A road wheel of a 740 kg tracked vehicle needs an axle that stands out from its swinging arm. Measured outward from the wheel's middle plane, the arm is a 15 mm steel plate from −125.5 to −110.5 mm with a 32.3 mm hole. Two 6205 bearings (bore 25 mm) sit at −55 to −40 and at 17 to 32 mm, with a loose spacer between their inner rings. A lip seal for a 32 mm shaft runs at −63 to −56 mm. The inner rings must be clamped, under a cap that leaves 42 mm of diameter up to 64 mm. On a kerb the wheel carries 3.6 kN, at worst all on its outer tyre, 56 mm out. The wheel runs in mud and water. Yearly need: 160.

The bearings and the seal settle most diameters: 32 mm through the arm and under the seal, then 25 mm for the bearings. The step at −55 mm is the shoulder that the inner rings are clamped against. An M20 × 1.5 thread ends at 62 mm, inside the cap, and takes a washer and a lock nut.

The shoulder is the weak section. With 3.6 kN on the outer tyre the lever is 111 mm, so 400 N m bend a 25 mm section: 261 MPa. With both tyres loaded it is 129 MPa. S355 yields at about 345 MPa in this thickness and welds into the arm without preheating. A 0.8 mm fillet softens the corner.

The root ends flush with the arm's inner face, so it can be welded there. That weld alone does not hold: with 3.6 kN on the outer tyre the lever is 181.5 mm, and 650 N m would put over 800 MPa on a bead 1 mm deep, which is all that the root's chamfer takes. So a fillet weld with a 5 mm throat must also run all round the axle on the arm's outer face. There the lever is 166.5 mm, and 600 N m put about 124 MPa on the weld. The axle is turned from bright bar, 187.5 mm long.

The part in FreeCAD (millimetres):

```python
"""Wheel axle."""

import FreeCAD as App
import Part
from FreeCAD import Vector

TRACK_W = 455
B6205 = (25, 52, 15)
WHEEL_BEARING_Z = (-55, 17)
AXLE_D = 32
AXLE_THREAD = 20
THREAD_L = 30
AXLE_FILLET = 0.8
ARM_T = 15
ARM_W = 337


def stepped(start, outside, edge=0.5):
    """Half section of a round piece along Z. Steps are (diameter, up to z). Square edges are chamfered."""
    rim = [Vector(0, 0, start)]
    z = start
    for d, to in outside:
        rim += [Vector(d / 2, 0, z), Vector(d / 2, 0, to)]
        z = to
    rim.append(Vector(0, 0, z))

    corners = []
    for a, p, b in zip(rim[-1:] + rim, rim, rim[1:] + rim[:1]):
        into, out = p - a, b - p
        shortest = min(into.Length, out.Length)
        into.normalize()
        out.normalize()
        sharp = edge and p.x > 0 and into.cross(out).y < -0.99 and shortest > 2.4 * edge
        corners += [p - into * edge, p + out * edge] if sharp else [p]
    return Part.Face(Part.makePolygon(corners + corners[:1]))


AXLE_NUT_Z = WHEEL_BEARING_Z[1] + B6205[2]
AXLE_END = AXLE_NUT_Z + THREAD_L


def axle(root, *thicker):
    """A wheel's axle along Z, which points outward from the wheel's middle plane at z = 0. Its root lies that far from the vehicle's centre plane, and the wheel's middle plane lies TRACK_W from it."""
    section = stepped(root - TRACK_W, [*thicker, (AXLE_D, WHEEL_BEARING_Z[0]), (B6205[0], AXLE_NUT_Z - 3), (AXLE_THREAD, AXLE_END)], edge=1)
    shaft = section.revolve(Vector(0, 0, 0), Vector(0, 0, 1), 360)
    shoulder = [e for e in shaft.Edges
                if isinstance(e.Curve, Part.Circle)
                and abs(e.Curve.Radius - B6205[0] / 2) < 1e-4
                and abs(e.Curve.Center.z - WHEEL_BEARING_Z[0]) < 1e-4]
    return shaft.makeFillet(AXLE_FILLET, shoulder)


result = axle(ARM_W - ARM_T / 2)
Part.show(result)
```
